Could you draw the right hand for our toy astronaut? It should read as a gloved hand with a thumb and four half-curled fingers. It does not grip anything or move, but children will pull on it with up to 90 N, and it must not come off. Nothing on it may be sharp.

It is trapped at the wrist when the two halves of the forearm close round it. Take the forearm's end face as zero. The opening there is about 36 to 37 mm wide and 25.4 mm deep: 11.2 mm to the outer side of the forearm's seam and 14.2 mm to the inner side. The end wall is 2.2 mm thick, with free space behind it. It leans in by 1° to each side of the seam, so that at the opening's outer and inner edges its back stands about 2.4 mm in. Stops inside stand 8.3 mm in from the face. The back of the hand faces outward.

Colour is white, like the arm. We need 60,000 right hands a year.

Held only by the closing forearm, the hand needs something to hook on. Its stub runs 8 mm into the wrist, and two tabs, each 14 mm wide, stand about 2 mm proud behind the end wall, with about 0.1 mm of play. At 90 N each tab carries 45 N over 14 × 2.65 mm, a little over 1 MPa in shear.

I mould the hand in one piece, in white ABS. A solid palm 25 mm deep would sink and cool slowly, so a slide hollows it from the wrist, where the opening is hidden. The fingers are cored by channels from the palm's side, which leaves walls of about 1.6 mm at their flanks and keeps their backs smooth. The thumb has its own channel, open at both ends.

The four fingers stand 9 mm apart, with open gaps between them, 1.1 mm wide at the palm side and 2.9 mm at the back, and curl to 52 mm beyond the wrist. The long edges of their backs are rounded. Square edges along the channels, at the tips of fingers and thumb, at the thumb's root or round the palm's front would miss your need that nothing be sharp, so these all have a radius of about 0.5 mm. The creases across the fingers' backs are blunt, at 140° or more. The stub is 36 mm wide and 25 mm deep, with about 0.2 mm of play at its back and its palm side.

CAD program (build123d, mm):

```python
"""Right hand. Y = 0 is the forearm's end face, and Y runs into the forearm.
The back of the hand faces -Z; Z = 0 lies 8 mm from the forearm's seam, on its inner side."""

import math
from bisect import bisect
from functools import cache
from itertools import accumulate
from build123d import *

WALL = 2.2
DRAFT = 1
RIB_DRAFT = 0.6
PALM_HALF = 18
PALM_ROUND = (9, 5.5)
PALM = [(-28, 16, 4), (-20, 19, 6), (-8, 19, 6), (8, 19, 6)]  # along from the wrist, back and palm side
FINGER = [((-20, 2), (-20, 12.5)), ((-27.6, -0.6), (-27.6, 16.4)), ((-28.8, -0.6), (-28.8, 16.3)), ((-31, 0.5), (-33, 16)), ((-39, 1.5), (-44, 10)),
          ((-42.5, -8), (-49.5, -4)), ((-47, -28), (-52, -26.5))]  # palm side, back; the first two rows lie in the palm
END_ROUND = [(0.5, 0), (0.25, 0.07), (0.07, 0.25), (0, 0.5)]  # the round at an end that a child can reach: distance from the end, inset
RIM_ROUND = 0.6  # along the channels; where a rim runs aslant to its section, about 0.5 is left
FINGER_PITCH = 9
FINGERS_X = [(k - 1.5) * FINGER_PITCH for k in range(4)]
THUMB = [(-38, -23.5, 3.4, 2, 3), (-30, -23.5, 4.6, 3, 11), (-20, -22, 6, 3, 15), (-12, -20.5, 6.5, 4, 12), (-2, -19, 5, 3, 3)]  # along, middle, half width, back, palm side


def tan(degrees):
    return math.tan(math.radians(degrees))


def oblong(x0, x1, y0, y1, radius=0):
    return [(x0, y0, radius), (x1, y0, radius), (x1, y1, radius), (x0, y1, radius)]


def outline(points, inset=0, z=0):
    """A closed line through corners (x, y) or (x, y, radius), moved inward by inset."""
    corners = [Vector(p[0], p[1], z) for p in points]
    hand = math.copysign(1, sum(a.cross(b).Z for a, b in zip(corners, corners[1:] + corners[:1])))
    bends = []
    for k, corner in enumerate(corners):
        come, go = (corner - corners[k - 1]).normalized(), (corners[(k + 1) % len(corners)] - corner).normalized()
        corner = corner + Vector(0, 0, hand).cross(come + go) * (inset / (1 + come.dot(go)))
        if len(points[k]) < 3 or not points[k][2]:
            bends.append([corner])
            continue
        radius = max(points[k][2] - inset * math.copysign(1, hand * come.cross(go).Z), 0.3)
        half = math.acos(come.dot(go)) / 2
        crown = corner + (go - come).normalized() * radius * (1 / math.cos(half) - 1)
        bends.append([corner - come * radius * math.tan(half), crown, corner + go * radius * math.tan(half)])
    edges = []
    for bend, following in zip(bends, bends[1:] + bends[:1]):
        if len(bend) == 3:
            edges.append(Edge.make_three_point_arc(*bend))
        if (following[0] - bend[-1]).length > 1e-6:
            edges.append(Edge.make_line(bend[-1], following[0]))
    return Wire(edges)


def stack(points, levels):
    """An outline carried through levels (z, inset): drafted walls and chamfers."""
    return Solid.make_loft([outline(points, inset, z) for z, inset in levels], ruled=True)


def prism(points, z0, z1, draft=DRAFT, inset=0):
    """An outline at z0, extruded to z1 and narrowing by the draft (widening, if that is negative)."""
    if not draft:
        return Solid.extrude(Face(outline(points, inset, z0)), (0, 0, z1 - z0))
    return stack(points, [(z0, inset), (z1, inset + abs(z1 - z0) * tan(draft))])


def rib(x0, x1, y0, y1, tip, root):
    """A rib that has these sizes at its tip and thickens toward its root."""
    return prism(oblong(x0, x1, y0, y1), tip, root, -RIB_DRAFT)


def flowing(rows, count, lead):
    """Rows of numbers on curves through the given rows that never overshoot them, spaced along the leading columns and closer at the ends."""
    steps = [math.hypot(b[0] - a[0], max(abs(b[i] - a[i]) for i in lead)) for a, b in zip(rows, rows[1:])]
    rates = [[(v - u) / h for u, v in zip(a, b)] for a, b, h in zip(rows, rows[1:], steps)]
    slopes = [rates[0], *([2 * p * q / (p + q) if p * q > 0 else 0 for p, q in zip(a, b)] for a, b in zip(rates, rates[1:])), rates[-1]]
    run, out = [0, *accumulate(steps)], []
    for i in range(count):
        share = i / (count - 1)
        k = min(bisect(run, along := run[-1] * (share - 0.12 * math.sin(2 * math.pi * share))), len(steps)) - 1
        t, h = (along - run[k]) / steps[k], steps[k]
        out.append([(1 + 2 * t) * (1 - t) ** 2 * a + t * (1 - t) ** 2 * h * p + t * t * (3 - 2 * t) * b + t * t * (t - 1) * h * q
                    for a, b, p, q in zip(rows[k], rows[k + 1], slopes[k], slopes[k + 1])])
    return out


def sunk(table, level, wall, ring):
    """The corners (as complex numbers, clockwise) of a section at this level, one wall under the skin that the table gives."""
    levels = [row[0] for row in table]

    def skin(at):
        k = max(min(bisect(levels, at), len(table) - 1), 1)
        t = min(max((at - levels[k - 1]) / (levels[k] - levels[k - 1]), 0), 1)
        row = [a + t * (b - a) for a, b in zip(table[k - 1][1:], table[k][1:])]
        return [complex(*row[i:i + 2]) for i in range(0, len(row), 2)]

    here = skin(level)
    near = [(skin(level + wall * math.sin(a)), wall * math.cos(a)) for a in (math.pi * k / 32 for k in range(-16, 17))]
    out = []
    for k, corner in enumerate(here):
        sides = [here[(j + 1) % len(here)] - here[j] for j in (k - 1, k) if ring or 0 <= j < len(here) - 1]
        inward = [-1j * s / abs(s) for s in sides]
        depth = [max(((other[k] - corner) / n).real + rest for other, rest in near) for n in inward]
        if len(sides) == 1:
            out.append(corner + depth[0] / inward[0].real)
            continue
        middle = sum(inward) / abs(sum(inward))
        turn = inward[0] / middle
        out.append(corner + middle * complex(sum(depth) / 2 / turn.real, (depth[0] - depth[1]) / 2 * turn.imag / (turn.imag ** 2 + 0.03)))
    return out


def section(corners, rounds, ring):
    """The line through a section's corners, which are rounded over these lengths, or as far as the sides allow."""
    count, edges, ends = len(corners), [], []
    for k, corner in enumerate(corners):
        reach = [(corners[j] - corner).normalized() * min(rounds[k], 0.94 * (corners[j] - corner).length * rounds[k] / (rounds[k] + rounds[j]))
                 if rounds[k] else Vector() for j in (k - 1, (k + 1) % count)]
        ends.append((corner + reach[0], corner + reach[0] * 0.45, corner + reach[1] * 0.45, corner + reach[1]))
    for k, bend in enumerate(ends):
        if rounds[k]:
            edges.append(Edge.make_bezier(*bend))
        if ring or k < count - 1:
            edges.append(Edge.make_line(bend[-1], ends[(k + 1) % count][0]))
    return Wire(edges)


def body(rows, rounds, wall=0, side=1, creases=(), ring=False, sections=0):
    """A sculpted solid lofted through rows (level, corners); with wall, the room in it. It flows, but for creases at the levels named.
    A half shell runs along Y, and its corners (x, height) go over from the parting plane and back to it, on that side.
    A ring runs up Z from an open bottom, and its corners (x, y) go round clockwise."""
    rows = [[level, *(v for corner in corners for v in corner)] for level, corners in rows]
    breaks = [0, *(k for k, row in enumerate(rows) if row[0] in creases), len(rows) - 1]
    runs = [rows[a:b + 1] for a, b in zip(breaks, breaks[1:])]
    lead = (1, 2, 4) if ring else (1, -2)
    table = [rows[0], *(row for run in runs for row in flowing(run, 121, lead)[1:])]
    low, high = rows[0][0], rows[-1][0]
    rounds = [r and max(r - wall / 2, 0.6) for r in (rounds if ring else (0, *rounds, 0))]
    faces, wires = [], []
    for run in runs:
        a, b, first = run[0][0], run[-1][0], len(wires)
        start, end = a + wall * (a == low and not ring), b - wall * (b == high)
        for row in flowing(run, sections or (2 if len(run) == 2 else (2 if len(rows) < 9 else 3) * len(run) + 1), lead):
            level = start + (row[0] - a) * (end - start) / (b - a)
            corners = sunk(table, level, wall, ring) if wall else [complex(*row[i:i + 2]) for i in range(1, len(row), 2)]
            lean = tan(DRAFT) * (2 * (level - low) / (high - low) - 1)  # draft on the end faces
            wires.append(section([Vector(c.real, c.imag, level) if ring else Vector(c.real, level - lean * c.imag, side * c.imag) for c in corners], rounds, ring))
        faces += Shell.make_loft(wires[first:], ruled=len(run) == 2).faces()
    faces += [Face(wire if ring else wire.close()) for wire in (wires[0], wires[-1])]
    if not ring:
        faces.append(Face(Wire([e for face in faces for e in face.edges() if abs((e @ 0.3).Z) + abs((e @ 0.7).Z) < 1e-4])))
    return Solid(Shell(faces))


def arch(half_width, height, lean=2, middle=0):
    """The corners of a half section that leans in from the parting plane."""
    top = half_width - height * tan(lean)
    return [(middle - half_width, 0), (middle - top, height), (middle + top, height), (middle + half_width, 0)]


def finger(x):
    """A curled finger with its channel, which is open to the palm's side: it starts at the knuckle's wall, and runs out at the tip."""
    wires, half = [], FINGER_PITCH / 2 - 0.55
    for k, (palm, back) in enumerate(FINGER):
        low, high = Vector(x, *palm), Vector(x, *back)
        tall, up = (high - low).length, (high - low).normalized()
        roof = tall - 2.2 if k > 1 else 1  # all but solid in the palm
        for behind, inset in (END_ROUND if k == len(FINGER) - 1 else [(0, 0)]):
            start = low - Vector(1, 0, 0).cross(up) * behind
            side = [(half - 2.5 + inset, roof + inset), (half - 1.6 + inset, inset), (half - inset, inset), (half - 0.9 - inset, tall - inset)]
            corners = [start + Vector(u, 0, 0) + up * v for u, v in [*side, *((-u, v) for u, v in side[::-1])]]
            wires.append(section(corners, (0.7, RIM_ROUND, RIM_ROUND, 2, 2, RIM_ROUND, RIM_ROUND, 0.7), True))
    return Solid.make_loft(wires, ruled=True)


def palm_core():
    """The slide that hollows the palm from the wrist."""
    (end, *tip), (knuckles, back, palm) = PALM[:2]
    shape = lambda up, down: [(2 - PALM_HALF, 1.9 - down, 3.5), (PALM_HALF - 2, 1.9 - down, 3.5), (PALM_HALF - 2.6, up - 1.9, 7), (2.6 - PALM_HALF, up - 1.9, 7)]
    return Plane.XZ * Solid.make_loft([outline(shape(back, palm), -0.2, -PALM[-1][0] - 14), outline(shape(back, palm), 0.4, -knuckles), outline(shape(*tip), 0.5, -end - 1.8)], ruled=True)


def thumb():
    """The thumb with its channel, which is open to the palm's side and at both ends."""
    root, *middle, tip = THUMB[::-1]
    stations = [*((root, behind, inset) for behind, inset in END_ROUND[::-1]), *((row, 0, 0) for row in middle), *((tip, -behind, inset) for behind, inset in END_ROUND)]
    rows = []
    for (y, x, w, up, down), shift, inset in stations:
        foot = w - down * tan(3)
        side = [(foot - inset, inset - down), (foot - 1.6 + inset, inset - down), (foot - 2 + inset, up - 2 + inset)]
        rows.append((shift - y, arch(w - inset, up - inset, 3, x) + [(x + u, v) for u, v in [*side, *((-u, v) for u, v in side[::-1])]]))
    rounds = (0, 2.5, 2.5, 0, RIM_ROUND, RIM_ROUND, 0.9, 0.9, RIM_ROUND, RIM_ROUND)
    return Plane.XZ * body(rows, rounds, creases=[level for level, _ in rows[1:4] + rows[-4:-1]], ring=True)


@cache
def make_left_hand():
    """A hollow palm with a thumb and four curled fingers; two tabs on its stub hook behind the forearm's end wall."""
    start, back, palm = PALM[-1]
    end, *front = PALM[0]
    rows = [*((end + behind, PALM_HALF - inset, [high - inset for high in front]) for behind, inset in END_ROUND[::-1]), *((y, PALM_HALF, high) for y, *high in PALM[1:])]
    creases = [row[0] for row in rows[1:4]]
    with BuildPart() as hand:
        add([body([(y, arch(w, high[k], 1.8)) for y, w, high in rows], (PALM_ROUND[k],) * 2, side=side, creases=creases) for k, side in enumerate((1, -1))])
        add(thumb())
        add([finger(x) for x in FINGERS_X])
        add([rib(-7, 7, WALL + 0.35, WALL + 3, back + 2.2, back - 1), rib(-7, 7, WALL + 0.35, WALL + 3, -palm - 2, 1 - palm)])
        add(palm_core(), mode=Mode.SUBTRACT)
    return hand.part


piece = make_left_hand()
plane = Plane.XY

with BuildPart() as twin:
    add(piece)
    mirror(about=plane, mode=Mode.REPLACE)

result = twin.part
```
